Core of a prosthetic hand's plug-in wrist, 150 a year. Radii r and heights z are in mm from the plug's end.

- Above, at z 14: wrist plate with a 12 mm centring hole.
- Outside: steel sleeve, 34 across, 32.8 bore, pressed on from z 3 to 11.4.
- Below, at z 3: a crown. Four M2.5 screws run from it to the plate at r 8.4, 90 degrees apart from bearing 0.
- Centre: electrical socket, 10 across, z 3 to 13, then an 8 mm neck.
- Twenty 3.5 mm balls at r 15.71, z 5. They move 0.55 inward on release and must not be dragged sideways.
- Lock ring behind them, r 10.7 to 13.95, z 3.1 to 7.1. It turns on this part by 9 degrees, and this part must stop it both ways. Its pin, a 1.5 mm slotted spring pin, rises to the plate at r 12.3, from bearing 198 to 207.

The hand hangs with 70 N. Sweat, grease.

Nearly every face is round, so it is turned from 6061 aluminium, which is light and easily bears 70 N; slots, groove and holes are then milled in one set-up.

The outside is 32.85 mm for a press fit in the sleeve and steps to 34 mm above it, flush with the barrel. A spigot 11.94 mm across centres it in the plate.

The lock ring turns in a groove on a core of r 10.67, with 0.1 mm above it. Outside the groove a skirt remains from r 14.05 to 16.3. Twenty radial slots, 3.6 mm wide, cut it into a cage that guides each ball at its middle, so the turning ring lifts the balls and doesn't carry them along. The webs are still 0.8 mm thick at their inner edge.

The ring's pin passes a 3.8 mm hole at bearing 202.5. The hole is the stop at both ends, and 9 degrees at r 12.3 need 1.93 mm of way. Above the ring the spring pin opens to 1.7 to 1.8 mm, so a 3.5 mm hole would leave only 1.7 to 1.8 mm of way, or about 8 degrees. The 3.8 mm hole leaves 2.0 to 2.1 mm.

CAD program (FreeCAD, mm):

```python
"""Wrist body."""

import FreeCAD as App
import Part
from FreeCAD import Vector

GAP = 0.1
PALM_Z = 14
WRIST_D = 34
RETAINER_T = 0.6
RETAINER_STEP = 11.4
BALL_D = 3.5
BALL_Z = 5
BALL_R = 15.71
BALLS = 20
RACE_R = 13.95
CROWN_TOP = 3
SOCKET_D, SOCKET_TOP, PILOT_D = 10, 13, 12
RETAINER_SEAT = WRIST_D / 2 - RETAINER_T + 0.025  # press fit
CORE_R = 10.7
CORE_PLAY = 0.03
RING_Z = (3.1, 7.1)
LOCK_TURN = 180 / BALLS
CAGE_R, CAGE_SLOT, CAGE_ROOF, RING_ROOF = (RACE_R + GAP, RETAINER_SEAT - GAP), BALL_D + GAP, BALL_Z + BALL_D / 2 + GAP, RING_Z[1] + GAP
LOCK_BEARING = 198
LOCK_PIN_R = 12.3
LOCK_WAY = (3.8, LOCK_BEARING + LOCK_TURN / 2)  # size and bearing of the hole that stops the pin both ways; the spring pin opens to 1.8 in it
WRIST_PROFILE = [(CAGE_R[1] - 0.4, CROWN_TOP), (CAGE_R[1], CROWN_TOP + 0.4), (CAGE_R[1], RING_ROOF), (RETAINER_SEAT, RING_ROOF + 0.5),
                 (RETAINER_SEAT, RETAINER_STEP), (WRIST_D / 2, RETAINER_STEP), (WRIST_D / 2, PALM_Z), (PILOT_D / 2 - 0.03, PALM_Z),
                 (PILOT_D / 2 - 0.03, PALM_Z + 0.7), (PILOT_D / 2 - 0.3, PALM_Z + 1)]  # radius, z
WRIST_BORE = [(4.2, PALM_Z + 1), (4.2, SOCKET_TOP), (SOCKET_D / 2 + 0.05, SOCKET_TOP), (SOCKET_D / 2 + 0.05, CROWN_TOP)]
WRIST_SCREWS = [(8.4, 0), (0, 8.4), (-8.4, 0), (0, -8.4)]


def peg(d, start, way, length):
    return Part.makeCylinder(d / 2, length, start, way)


Z = Vector(0, 0, 1)


def turned(point, angle):
    return App.Rotation(Z, angle).multVec(Vector(*point))


def turned_part(profile):
    points = [Vector(r, 0, z) for r, z in profile]
    face = Part.Face(Part.makePolygon(points + points[:1]))
    return face.revolve(Vector(0, 0, 0), Z, 360)


core = CORE_R - CORE_PLAY
body = turned_part(WRIST_PROFILE + WRIST_BORE)
body = body.cut(turned_part([(core - 0.4, CROWN_TOP), (CAGE_R[0], CROWN_TOP), (CAGE_R[0], RING_ROOF), (core, RING_ROOF), (core, CROWN_TOP + 0.4)]))
# the cage's slots, outside the lock ring's groove
slot = Part.makeBox(5, CAGE_SLOT, CAGE_ROOF, Vector(BALL_R - 5 / 2, -CAGE_SLOT / 2, 0))
body = body.cut([slot.rotated(Vector(0, 0, 0), Z, i * 360 / BALLS) for i in range(BALLS)])
body = body.cut([peg(2.8, Vector(x, y, 0), Z, 20) for x, y in WRIST_SCREWS])
body = body.cut(peg(LOCK_WAY[0], turned((LOCK_PIN_R, 0, 0), LOCK_WAY[1]), Z, 20))

result = body.removeSplitter()
Part.show(result)
```
